Until a coolant plug is connected, and whenever it is unplugged, something must keep dirt and knocks off its sealing surfaces. Measured from the plug's tip, the nose is 6.65 mm across back to 9.6 and widens to an 8.5 neck at 10.5. A locking groove 6.9 across lies between 11.9 and 13.5, its side towards the tip sloping up to the neck at 11.1, and the neck then runs on to a collar at 18.4. The cover goes on and comes off by hand, often with gloves, and must not fall off when the hose is handled. It holds no pressure, though a few drops of glycol may be on the plug. Annual quantity is 40,000.

Pulling on and off by hand suits a soft moulded part that stretches, so the material is TPE.

An inside bead of 7.7 drops into the locking groove and keeps the cap on. It stretches about 10% to pass the 8.5 neck. It stands only 0.25 proud of the 8.2 bore, so the moulding strips off its core at about 6.5% stretch and needs no collapsing tool.

The bore is 0.3 smaller than the neck, and further in it tapers from 6.55 to 6.35 round the 6.65 nose, so it hugs both and keeps dust out. The closed end is 1 mm thick and stands 0.1 off the tip.

Outside, a ring 11.8 across and a 12.4 head with a waist of 9 between them give gloved fingers something to pull. Their larger edges are rounded by 0.7.

The part in CadQuery (millimetres):

```python
"""Dust cap. z runs from its open mouth to its closed end; the plug's tip lies at z = 14.7."""

import cadquery as cq

PLUG_NECK = 8.5
PLUG_NOSE = 6.65


def turned(profile):
    """A solid of revolution about z, from (diameter, z) pairs."""
    return (
        cq.Workplane("XZ")
        .polyline([(d / 2, z) for d, z in profile])
        .close()
        .revolve(360, (0, 0, 0), (0, 1, 0))
    )


CAP_BORE = [
    (PLUG_NECK - 0.3, 0),
    (PLUG_NECK - 0.3, 1.3),
    (PLUG_NECK - 0.8, 1.6),
    (PLUG_NECK - 0.8, 2.6),
    (PLUG_NECK - 0.3, 3),
    (PLUG_NECK - 0.3, 4.4),
    (PLUG_NOSE - 0.1, 5.3),
    (PLUG_NOSE - 0.3, 14.8),
    (0, 14.8),
]

outside = [
    (0, 15.8),
    (12.4, 15.8),
    (12.4, 14.1),
    (9, 13.6),
    (9, 11.4),
    (11.8, 11),
    (11.8, 9.5),
    (9, 8.8),
    (9, 6.2),
    (10.2, 5.4),
    (10.2, 0),
]

result = (
    turned(outside + CAP_BORE)
    .edges("%CIRCLE")
    .filter(lambda e: e.radius() > 5.5)
    .fillet(0.7)
)
```
